Please design the rear plate of an indoor steel wall cabinet, 1,000 a year. Datum: plate centre, x right, y up, in mm.

- Wall anchors: M10 at x ±127, y ±1029. The loaded cabinet weighs 1.9 kN.
- Four walls, 686 x 2261 outside, stand on it with inward flanges. These have 4.2 holes for 4 mm rivets, 11 from the outside: sixteen a side at 146.5 pitch, six an end at 125. The folds stray by 0.5.
- Four studs with round 8 mm spigots, at x ±283, y 491.8 and -660.8, carry the interior. They mustn't turn when their nuts are tightened.
- Press-in M5 nuts: (-189, 819), (-69, 819).
- Press-in studs: M8 at (215, 558), (215, 728), (±283, 660.8); M6 at (-153, 568), (±191, 1092), (±311, 1092); M5 at (122, 742).
- Spare 6 mm holes: x ±242 and ±310 at y -863 and -1075; x -311, 191 and 311 at y 780, 828 and 876; (-191, 780), (-191, 913).

Rivet and stud heads stand up to 2.4 behind the plate, the ends of the screws in the M5 nuts 3.8.

The plate closes the cabinet, hangs it and locates everything inside. It is 686 x 2261 mm, of 2 mm galvanised steel, which needs no paint. A turret punches the many small holes and forms the bosses in one set-up.

Four bosses, 5 mm high with 11 mm holes, meet the wall at the anchors. They keep the 2.4 mm rivet heads 2.6 mm off it, and the 3.8 mm screw ends 5 - 3.8 = 1.2 mm; a flat plate would rock on them. Each carries about 1,900/4 = 475 N.

The rivet holes are slots of 5.4 x 4.4 mm, with the long way across each wall's fold. A 4 mm rivet in a 4.2 mm wall hole then has 0.2/2 + 1.4/2 = 0.8 mm of play each way, more than the 0.5 mm by which the folds stray.

The stud holes are hexagons, 8.1 mm across flats. The spigot swells into the corners when riveted, so the nut can't turn it.

The part in build123d (millimetres):

```python
"""Back. Origin: the middle of its inner face."""

from build123d import *

FIXING_THREAD = 5
CLINCH_HOLE = {5: 6.4, 6: 8.7}  # for clinch nuts, by thread; they lie behind the sheet
BOX_W = 686
BOX_L = 2261
BOX_T = 2
BOSS_H, BOSS_D, BOSS_HOLE = 5, 30, 11
BOSS_GRID = (254, 2058)
SEAM = 11  # rivets, from the outside of the walls
RIVET_SLOT = (5.4, 4.4)  # in the outer sheet, under the rivet's head: 0.8 of play each way across the bends, 0.3 along them
SIDE_RIVET_ROW = (16, 146.5)
END_RIVET_ROW = (6, 125)
GUTTER_X, GUTTER_STUD_Y = (191, 311), 1092  # fixings for a neutral kit in either gutter
GUTTER_STUD, SPARE_STUD = (6, 25), (8, 25)  # thread, length; clinched in from behind
SPARE_HOLE = 6
SPARE_HOLES = ([(s * x, y) for s in (-1, 1) for x in (242, 310) for y in (-863, -1075)]
               + [(x, y) for x in (-311, 191, 311) for y in (780, 828, 876)] + [(-191, 780), (-191, 913)])
PITCH = 34.925  # one pole space, 1 3/8 in
MID_Y = -84.5  # middle of the interior
LAST_ROW = 16  # pole spaces to each side of the middle one
STUD_X, STUD_Y = 283, (LAST_ROW + 0.5) * PITCH
STUD_HEX = 8.1
BASE_AT = (-129, 819)
BASE_SCREW_PITCH = 120
NEUTRAL_POST_AT = (-153, 568)
NEUTRAL_POST_THREAD = 6
GROUND_AT = (215, 643)
GROUND_FIX = 170
GROUND_STUD, BOND_STUD, INSULATOR_STUD = (8, 40), (5, 15), (NEUTRAL_POST_THREAD, 10)  # for ground bar, bonding lug and neutral post
BOND_LUG_AT = (122, 742)  # for the bonding jumper of a branch conduit


def spaced(count, pitch):
    """Evenly spaced places about 0."""
    return [pitch * (i - (count - 1) / 2) for i in range(count)]


def corners(size, at=(0, 0)):
    return [(at[0] + i * size[0] / 2, at[1] + j * size[1] / 2) for i in (-1, 1) for j in (-1, 1)]


SIDE_RIVETS = spaced(*SIDE_RIVET_ROW)
END_RIVETS = spaced(*END_RIVET_ROW)
SIDE_SEAMS = [(s * (BOX_W / 2 - SEAM), y) for s in (-1, 1) for y in SIDE_RIVETS]
END_SEAMS = [(x, s * (BOX_L / 2 - SEAM)) for s in (-1, 1) for x in END_RIVETS]
STUDS = corners((2 * STUD_X, 2 * STUD_Y), (0, MID_Y))
GUTTER_STUDS = [(s * x, GUTTER_STUD_Y) for s in (-1, 1) for x in GUTTER_X]
SPARE_STUDS = [(s * STUD_X, STUD_Y - MID_Y) for s in (-1, 1)]
BASE_SCREWS = [(BASE_AT[0] + s * BASE_SCREW_PITCH / 2, BASE_AT[1]) for s in (-1, 1)]
GROUND_STUDS = [(GROUND_AT[0], GROUND_AT[1] + y) for y in spaced(2, GROUND_FIX)]
DOWN = (Align.CENTER, Align.CENTER, Align.MAX)


def slots(plane, places, size, turn=0):
    """Round-ended slots of size (long, wide) at places on plane."""
    with BuildSketch(plane) as holes:
        with Locations(*places):
            SlotOverall(*size, rotation=turn)
    return holes.sketch


with BuildPart() as back:
    Box(BOX_W, BOX_L, BOX_T, align=DOWN)
    with Locations(*corners(BOSS_GRID)):  # wall bosses
        with Locations((0, 0, -BOX_T)):
            Cone(BOSS_D / 2, BOSS_D / 2 + BOSS_H, BOSS_H, align=DOWN)
        Cone(BOSS_D / 2, BOSS_D / 2 + BOSS_H, BOSS_H, align=DOWN, mode=Mode.SUBTRACT)
        Hole(BOSS_HOLE / 2)
    for places, d in ((SPARE_HOLES, SPARE_HOLE), (BASE_SCREWS, CLINCH_HOLE[FIXING_THREAD]),
                      (GUTTER_STUDS, GUTTER_STUD[0]), (SPARE_STUDS, SPARE_STUD[0]), (GROUND_STUDS, GROUND_STUD[0]),
                      ([BOND_LUG_AT], BOND_STUD[0]), ([NEUTRAL_POST_AT], INSULATOR_STUD[0])):
        with Locations(*places):
            Hole(d / 2)
    with BuildSketch():
        with Locations(*STUDS):
            RegularPolygon(STUD_HEX / 2, 6, major_radius=False, rotation=90)
    extrude(amount=-BOX_T, mode=Mode.SUBTRACT)
    for places, turn in ((SIDE_SEAMS, 0), (END_SEAMS, 90)):
        extrude(slots(Plane.XY, places, RIVET_SLOT, turn), -BOX_T, mode=Mode.SUBTRACT)

result = back.part
```
